- Joins a high-pressure hose to a nozzle coupler at the front end of a dry lance tube on a cleaning drone.
- Water: 15 L/min at 100 bar, peaks of 200 bar. The jet pushes back with 50 N, which must go into the tube's end.
- Coupler: G1/4 female, 12 mm deep, sealed on its end face by a self-centring bonded seal 20.6 mm across and 2 mm thick.
- Tube: 18 mm outside, 16 mm bore, with a 3.1 mm hole underneath, 6.5 mm from its end, for an M3 x 4 screw.
- Hose end: M10 x 1 male, 11 mm from its seat to its tip. A 13 mm hexagon seats on this part; in front of it is a neck of 8.2 mm, 2 mm long, with an 8 x 1.5 mm O-ring.
- Both joints are tightened with spanners outside the tube, and seals are changed there.
- 200 a year.

Everything lies on one axis, so this is a turned part. 304 stainless stands the water and cleaning agents.

A shoulder of 20 mm, 6 mm long, does three jobs: it backs the bonded seal, stops on the tube's end to pass on the recoil, and carries two flats 18 mm apart for a spanner. In front is the G1/4 stud with a thread relief. Behind, a 15.85 mm spigot, 28 mm long, slides into the tube. One M3 screw from below keeps it there, so the part comes out with the hose and no glue is broken.

The hose's O-ring sits in a bored 10.6 mm recess and is squeezed by (1.5 - 1.2)/1.5 = 20%. A 20° lead-in with rounded edges lets it in uncut. The lead-in takes up the outer half of the recess, and water pressure pushes the ring that way, against the hexagon. The gap there is 1.26 mm, which leaves (1.5 - 1.26)/1.5 = 16%, enough for a joint that doesn't move.

Of the full rings of wall under pressure, the one round that recess is the thinnest, 2.6 mm. At 200 bar its hoop stress is 52 MPa, about a quarter of 304's yield. At the recess's mouth, where the O-ring is pushed, the lead-in and the outside chamfer thin the wall to 1.6 mm. Even if it were that thin all along, it would see 20 x (14.85² + 11.75²)/(14.85² - 11.75²) = 87 MPa, under half the yield. The M3 hole stops 1.4 mm short of the 4 mm waterway, and the point of its 2.5 mm drill 0.7 mm short. Even a flat disc of 0.7 mm, as wide as the drill, would see only about 0.75 x 20 x (1.25/0.7)² = 48 MPa at 200 bar.

The model, in OpenSCAD:

```openscad
// Nozzle adapter. Hose and coupler are tightened against its flats, outside the tube. Its shoulder stops on the tube's end, and one screw keeps it there, so it comes out with the hose.

$fn = 96;
eps = 0.01;

PITCH = [[3, 0.5], [4, 0.7], [5, 0.8], [6, 1], [8, 1.25], [10, 1]];  // M10 is fine
LEAD_IN = 0.5;

SPIGOT_D = 15.85;
HOSE_THREAD = 11;
HOSE_RECESS = [10.6, 2];
// the O-ring's lead-in to ISO 3601-2: length, angle and the radius of its edges
RECESS_LEAD = 1;
RECESS_ANGLE = 20;
RECESS_EDGE = 0.3;
G_QUARTER = [13.16, 1.337, 12];
BONDED_SEAL = [20.6, 16.7, 2];
// x from the coupler's end; the screw enters from below
ADAPTER_L = 36;
ADAPTER_BORE = 4;
ADAPTER_SHOULDER = [20, 6];
ADAPTER_FLATS = 18;
ADAPTER_SCREW_X = 14.5;

SHOULDER_X = [BONDED_SEAL[2], BONDED_SEAL[2] + ADAPTER_SHOULDER[1]];
ADAPTER_TIP = SHOULDER_X[0] - G_QUARTER[2];
ADAPTER_RELIEF = [11.2, SHOULDER_X[0] - 2.5];  // diameter and start; it ends at the shoulder

// Profile points are (radius, length).
ADAPTER_STUD = [
    [G_QUARTER[0] / 2 - 1, ADAPTER_TIP],
    [G_QUARTER[0] / 2, ADAPTER_TIP + 1],
    [G_QUARTER[0] / 2, ADAPTER_RELIEF[1]],
    [ADAPTER_RELIEF[0] / 2, ADAPTER_RELIEF[1]],
    [ADAPTER_RELIEF[0] / 2, SHOULDER_X[0]],
    [ADAPTER_SHOULDER[0] / 2, SHOULDER_X[0]]
];
ADAPTER_SPIGOT = [
    [ADAPTER_SHOULDER[0] / 2, SHOULDER_X[1]],
    [SPIGOT_D / 2, SHOULDER_X[1]],
    [SPIGOT_D / 2, ADAPTER_L - LEAD_IN],
    [SPIGOT_D / 2 - LEAD_IN, ADAPTER_L]
];
ADAPTER_RECESS = [
    [HOSE_RECESS[0] / 2 + RECESS_LEAD * tan(RECESS_ANGLE), ADAPTER_L],
    [HOSE_RECESS[0] / 2, ADAPTER_L - RECESS_LEAD],
    [HOSE_RECESS[0] / 2, ADAPTER_L - HOSE_RECESS[1]]
];

function unit(v) = v / norm(v);

// The arc that rounds corner p on the way from a to b.
function rounded(a, p, b, radius, steps = 8) =
    let (
        u = unit(a - p),
        v = unit(b - p),
        half = acos(u * v) / 2,
        inward = unit(u + v),
        centre = p + inward * radius / sin(half),
        middle = atan2(-inward[1], -inward[0]),
        turn = sign(u[1] * v[0] - u[0] * v[1])
    )
    [for (i = [0 : steps])
        let (angle = middle + turn * (90 - half) * (2 * i / steps - 1))
        centre + radius * [cos(angle), sin(angle)]];

// A hole along +z; a thread is drawn at its major diameter.
module tapped(m, length, depth) {
    translate([0, 0, -eps]) {
        cylinder(d = m, h = length + eps);
        cylinder(d = m - lookup(m, PITCH), h = depth + eps);
    }
}

module body() {
    profile = concat(
        [[0, ADAPTER_TIP]],
        ADAPTER_STUD,
        ADAPTER_SPIGOT,
        rounded(ADAPTER_SPIGOT[3], ADAPTER_RECESS[0], ADAPTER_RECESS[1], RECESS_EDGE),
        rounded(ADAPTER_RECESS[0], ADAPTER_RECESS[1], ADAPTER_RECESS[2], RECESS_EDGE),
        [ADAPTER_RECESS[2], [0, ADAPTER_RECESS[2][1]]]
    );
    rotate([0, 90, 0])
        rotate_extrude()
            polygon(profile);
}

module adapter() {
    thread = HOSE_THREAD + 1.5;

    difference() {
        intersection() {
            body();
            translate([ADAPTER_TIP - eps, -ADAPTER_FLATS / 2, -ADAPTER_FLATS])
                cube([ADAPTER_L - ADAPTER_TIP + 2 * eps, ADAPTER_FLATS, 2 * ADAPTER_FLATS]);
        }

        // the hose's thread and the bore
        translate([ADAPTER_L, 0, 0])
            rotate([0, -90, 0]) {
                tapped(10, thread, thread + 3 * lookup(10, PITCH));
                translate([0, 0, -eps])
                    cylinder(d = ADAPTER_BORE, h = ADAPTER_L - ADAPTER_TIP + 2 * eps);
            }

        // the screw's hole
        translate([ADAPTER_SCREW_X, 0, -SPIGOT_D / 2])
            tapped(3, 3.7, 4.5);
    }
}

adapter();
```
